A pH electrode's signal comes from a very high resistance and picks up any nearby electric noise. This part screens the input stage on its circuit board.

- Datum: board centre, component face, mm. Board 88 x 32.
- To cover: the input parts and the soldered legs of two sockets, at x 23.8 to 30.2 and x 11, up to 5 high.
- Keep clear: another socket's legs, ending at x -0.7; a screw head from x 36.7.
- Noise source: a brushed motor, 25 in diameter, whose surface comes within 12 of the board.
- It connects to the board's isolated ground and must not touch the motor.
- Dry, 5 to 40 °C. Needed: 1,500 a year.

A five-sided can over the input stage does the job, soldered to a ground track round its foot. Nickel silver takes solder without plating, so the blank needs no finish after cutting.

The can is 33 x 28 mm, centred at x 18. It runs from x 1.5 to 34.5, takes in both sockets' legs and leaves 2.2 mm to the neighbouring legs and to the screw head. At 7 mm high it has 6.5 mm inside, 1.5 more than the tallest part, and stays 5 mm from the motor.

I laser-cut a cross from 0.5 mm sheet and fold four sides down with a 0.5 mm inner radius. The sides stop short of the corners so that the bends don't collide. That leaves slits about 1.4 mm wide, small beside the can, and saves soldering the corners. A drawn can would close them but needs a press tool that 1,500 a year would hardly repay.

CAD program (FreeCAD, mm):

```python
"""Shield. The origin is the centre of the can's foot, at x 18 on the board's component face; Z points away from the board."""

import FreeCAD as App
import Part
from FreeCAD import Vector

shield_t = 0.5
shield_h = 7
shield_r = 0.5
shield_size = (33, 28)


def rounded_block(length, width, height, radius):
    """A block standing on the origin, with its two top edges along Y rounded."""
    block = Part.makeBox(length, width, height, Vector(-length / 2, -width / 2, 0))
    edges = [
        e for e in block.Edges
        if abs(e.CenterOfMass.z - height) < 1e-6 and abs(abs(e.CenterOfMass.x) - length / 2) < 1e-6
    ]
    return block.makeFillet(radius, edges)


t, zone = shield_t, shield_r + shield_t

# a can, soldered down all round on the front end's own ground
length, width = (size - 2 * zone for size in shield_size)
top = Part.makeBox(length, width, t, Vector(-length / 2, -width / 2, shield_h - t))

arches = []
for angle, (span, run) in ((0, shield_size), (90, shield_size[::-1])):
    depth = run - 2 * (zone + t)
    outer = rounded_block(span, depth, shield_h, zone)
    inner = rounded_block(span - 2 * t, depth, shield_h - t, shield_r)
    arches.append(outer.cut(inner).rotated(Vector(0, 0, 0), Vector(0, 0, 1), angle))

result = top.multiFuse(arches).removeSplitter()
Part.show(result)
```
